A gripper's turntable is driven by two toothed pistons, one on each side of a pinion. Design the piston.

- Cylinder: 21 mm bore, hard-anodised aluminium, 103 mm long between its caps. Travel 14.9 mm each way from the middle.
- Pinion: module 1, 18 teeth, 20 degrees, hardened; its axis crosses at 16.5 mm from the bore's axis. Its chamber opens the bore for 8.9 mm each way from the middle.
- Air at 0.5 MPa, at worst 0.7, acts on both ends in turn. Nothing that seals or guides may enter the opening.
- Hardened shock absorbers, 2 mm off centre toward the pinion, strike the two identical pieces on opposite ends.
- Switches outside the bore, opposite the pinion, need a 3 mT field along the travel.
- A fitter must be able to hold the piston square and timed while the pinion goes in.
- Quantity: 400 a year.

Travel takes 29.8 of the cylinder's 103 mm, so I make the piston 71 mm long, which leaves about 1 mm at each end. It is turned from 42CrMo4. The teeth are then cut and induction-hardened to run against the hard pinion.

Steel must not rub on the anodised bore, so the body is 20.8 mm and rides on two acetal rings, 4 mm wide. They sit 26.5 mm from the middle. At full travel their inner edges are still 9.6 mm from the pinion's axis, clear of the opening. The O-ring grooves lie further out, with floors at 16.6 mm that squeeze a 2.5 mm cord by 12 per cent.

Thirteen tooth gaps cover the travel and the mesh. Opposite them, two pockets 7 mm apart take 6 mm magnets with opposite poles outward, so the field between them runs along the travel. A 2.5 mm hole in one end takes the pin of a setting gauge. It lies 5 mm off centre, away from the pinion, so either end is plain where an absorber strikes.

The model, in OpenSCAD:

```openscad
// Rack piston. Along z, with its teeth toward +y.

$fn = 96;
eps = 0.01;

LEAD = 0.5; // lead-in of bores and shaft ends
JIG_POINT = 118;

BORE_Y = 16.5;
MODULE = 1;
TEETH = 18;
PRESSURE_ANGLE = 20;
BACKLASH = 0.06;
PITCH_R = MODULE * TEETH / 2;
RACK_L = 71;
RACK_D = 20.8;
RACK_FLAT_L = 46;
RACK_GAPS = 13;
RACK_PITCH_Y = BORE_Y - PITCH_R;

// Turned grooves: diameter at the floor, where it starts along the axis, and its width
WEAR_GROOVES = [for (z = [-26.5, 26.5]) [18, z - 2, 4]];
RACK_SEAL_GROOVES = [for (z = [-31.9, 31.9]) [16.6, z - 1.575, 3.15]];

// one with north outward, one with south: between them the field runs along the travel
RACK_MAGNET_D = 6;
MAGNET_PLAY = 0.2;
RACK_MAGNET_Z = 9.3;
RACK_MAGNET_PITCH = 7;
RACK_POCKET_DEPTH = 3.6;

// takes the pin of the gauge that holds the rack square and timed while the pinion goes in
RACK_SET_HOLE_D = 2.5;
RACK_SET_HOLE_DEPTH = 3;
RACK_SET_HOLE_Y = -5;

slope = tan(PRESSURE_ANGLE);
half_gap = (PI * MODULE / 2 + BACKLASH) / 2;
root = -1.25 * MODULE;
tip = MODULE;

module rack_outside() {
    r = RACK_D / 2;
    end = RACK_L / 2;
    rotate_extrude()
        polygon([
            [0, -end], [r - LEAD, -end], [r, -end + LEAD],
            [r, end - LEAD], [r - LEAD, end], [0, end]
        ]);
}

// Grooves cut from the outside surface of that diameter
module cut_grooves(grooves, surface_d) {
    for (groove = grooves)
        rotate_extrude()
            translate([groove[0] / 2, groove[1]])
                square([(surface_d - groove[0]) / 2 + 0.1, groove[2]]);
}

module tooth_gap() {
    root_half = half_gap + root * slope;
    tip_half = half_gap + tip * slope;
    polygon([
        [-root_half, root], [root_half, root],
        [tip_half, tip], [tip_half, tip + eps],
        [-tip_half, tip + eps], [-tip_half, tip]
    ]);
}

// The flat over the teeth and the gaps between them
module cut_teeth() {
    translate([0, RACK_PITCH_Y, 0])
        rotate([0, -90, 0])
            linear_extrude(height = 2 * RACK_D, center = true) {
                translate([-RACK_FLAT_L / 2, tip])
                    square([RACK_FLAT_L, RACK_D]);
                for (i = [0 : RACK_GAPS - 1])
                    translate([(i - (RACK_GAPS - 1) / 2) * PI * MODULE, 0])
                        tooth_gap();
            }
}

module magnet_pockets() {
    for (side = [-1, 1])
        translate([0, -RACK_D / 2, RACK_MAGNET_Z + side * RACK_MAGNET_PITCH / 2])
            rotate([90, 0, 0])
                translate([0, 0, -RACK_POCKET_DEPTH])
                    cylinder(h = RACK_POCKET_DEPTH + eps, d = RACK_MAGNET_D + MAGNET_PLAY);
}

module set_hole() {
    r = RACK_SET_HOLE_D / 2;
    point = r / tan(JIG_POINT / 2);
    translate([0, RACK_SET_HOLE_Y, RACK_L / 2])
        rotate_extrude()
            polygon([
                [0, eps], [r, eps], [r, -RACK_SET_HOLE_DEPTH],
                [0, -RACK_SET_HOLE_DEPTH - point]
            ]);
}

difference() {
    rack_outside();
    cut_grooves(concat(WEAR_GROOVES, RACK_SEAL_GROOVES), RACK_D);
    cut_teeth();
    magnet_pockets();
    set_hole();
}
```
